This is the fixed front piece of a robot vacuum cleaner's flat, glossy top. It also holds the lid's hinge pins down and is the lid's stop when open.

Measure from the robot's axis, nose toward -y, heights from the deck. The top face is 5 mm up. A ring of inner radius 130.5 surrounds it, and the lid's straight edge is at y = -71.5.

- Button: 21.4 mm wide at (0, -105), with a 25 mm flange whose top is 2 mm up.
- Hinge pins: 3.4 mm thick, along x at y = -84.5, axis 0.5 mm below the deck, in grooves open at the top. They occupy x = ±14 to ±17 and ±37 to ±40.
- Lid arms: 20 mm wide at x = ±27. They swing under the panel, and meet its edge at 100°.
- Deck sockets: 5.3 mm wide, 3 mm deep, with 2.4 mm holes through 2 mm floors, at (±9.5, -78), (±45.5, -78) and (±62, -102).

A hand may press on it with 50 N. We build 100,000 a year.

Gloss, stiffness and many small features underneath point to ABS, moulded in a polished cavity. The plate is 2.5 mm thick and ends at y = -72.5, which leaves a 1 mm seam to the lid.

Six bosses, about 5 mm wide, enter the deck's sockets. They locate the panel and take thread-forming screws from below, so no screw shows. Four of them stand beside the lid's arms, where the open lid pushes against the edge.

A curved rib under the rim and straight ribs at y = -78 rest on the deck and carry a pressing hand. The straight ribs are interrupted at x = ±27 to let the arms swing.

Four short blocks end 0.1 mm above the hinge pins: the pins turn freely but can't climb out. The 22 mm hole leaves 0.3 mm round the button, and is smaller than the flange, so the button stays in.

CAD program (CadQuery, mm):

```python
"""Front panel. z = 0 is the room's floor; the deck lies at z = 71."""

import cadquery as cq


def pairs(*places):
    """Each place on the left and on the right."""
    return [(side * x, y) for x, y in places for side in SIDES]


SIDES = (1, -1)
NOSE = -90
SHELL = 2.5
DRAFT = 1.0
SMALL_PILOT = 1.8
SMALL_BOSS = 4.8
HEIGHT = 79
TOP_Z = 76
DECK_Z = 71
TOP_UNDER = TOP_Z - SHELL
LID_R, SEAM_Y, SEAM_GAP = 130, -72, 1
BUTTON_Y = -105
BUTTON_RING = 22
HINGE_X = 27
HINGE_Y = -84.5
HINGE_Z = 70.5
HINGE_W = 20
HINGE_PIN = 3.4
PANEL_RIB_Y, PANEL_BOSS_Z = SEAM_Y - 6, 68
PANEL_SCREWS = pairs((9.5, PANEL_RIB_Y), (45.5, PANEL_RIB_Y), (62, -102))  # one on each side of a hinge arm


def top_plate():
    """The front panel's share of the flat top."""
    depth = 140 + SEAM_Y - SEAM_GAP / 2
    share = cq.Workplane("XY").box(280, depth, HEIGHT, centered=(True, False, False)).translate((0, -140, 0))
    return (
        cq.Workplane("XY", origin=(0, 0, TOP_UNDER))
        .circle(LID_R)
        .extrude(SHELL, taper=DRAFT)
        .intersect(share)
        .faces(">Z")
        .edges()
        .chamfer(0.45)
    )


def edge_rib(arc, middle):
    """The rib under the top's edge, which stands on the deck."""
    return (
        cq.Workplane("XZ")
        .polyline([(LID_R - 4.8, TOP_UNDER), (LID_R - 3.2, TOP_UNDER), (LID_R - 3.3, DECK_Z), (LID_R - 4.7, DECK_Z)])
        .close()
        .revolve(arc, (0, 0, 0), (0, 1, 0))
        .rotate((0, 0, 0), (0, 0, 1), middle - arc / 2)
    )


under = cq.Workplane("XY", origin=(0, 0, TOP_UNDER))
seam_rib = under.center(0, PANEL_RIB_Y).rect(19, 1.4).extrude(DECK_Z - TOP_UNDER)
side_ribs = (
    cq.Workplane("XY", origin=(0, 0, TOP_UNDER))
    .pushPoints(pairs((70.5, PANEL_RIB_Y)))
    .rect(50, 1.4)
    .extrude(DECK_Z - TOP_UNDER)
)
bosses = (
    cq.Workplane("XY", origin=(0, 0, TOP_UNDER))
    .pushPoints(PANEL_SCREWS)
    .circle((SMALL_BOSS + 0.3) / 2)
    .extrude(PANEL_BOSS_Z - TOP_UNDER, taper=DRAFT)
)
# keep the hinge pins down
pin_stops = (
    cq.Workplane("XY", origin=(0, 0, TOP_UNDER))
    .pushPoints(pairs(*((HINGE_X + side * (HINGE_W / 2 + 1.7), HINGE_Y) for side in SIDES)))
    .rect(2.4, 6)
    .extrude(HINGE_Z + HINGE_PIN / 2 + 0.1 - TOP_UNDER)
)
pilots = (
    cq.Workplane("XY", origin=(0, 0, PANEL_BOSS_Z))
    .pushPoints(PANEL_SCREWS)
    .circle(SMALL_PILOT / 2)
    .extrude(TOP_UNDER + 0.4 - PANEL_BOSS_Z)
)
button = (
    cq.Workplane("XY", origin=(0, BUTTON_Y, TOP_UNDER))
    .circle(BUTTON_RING / 2)
    .extrude(SHELL)
)

panel = (
    top_plate()
    .union(edge_rib(104, NOSE))
    .union(seam_rib)
    .union(side_ribs)
    .union(bosses)
    .union(pin_stops)
    .cut(pilots)
    .cut(button)
)
panel = panel.faces("<Z").edges(cq.selectors.RadiusNthSelector(0)).chamfer(0.3)
panel = panel.faces(">Z").edges(cq.selectors.RadiusNthSelector(0)).chamfer(0.3)

result = panel
```
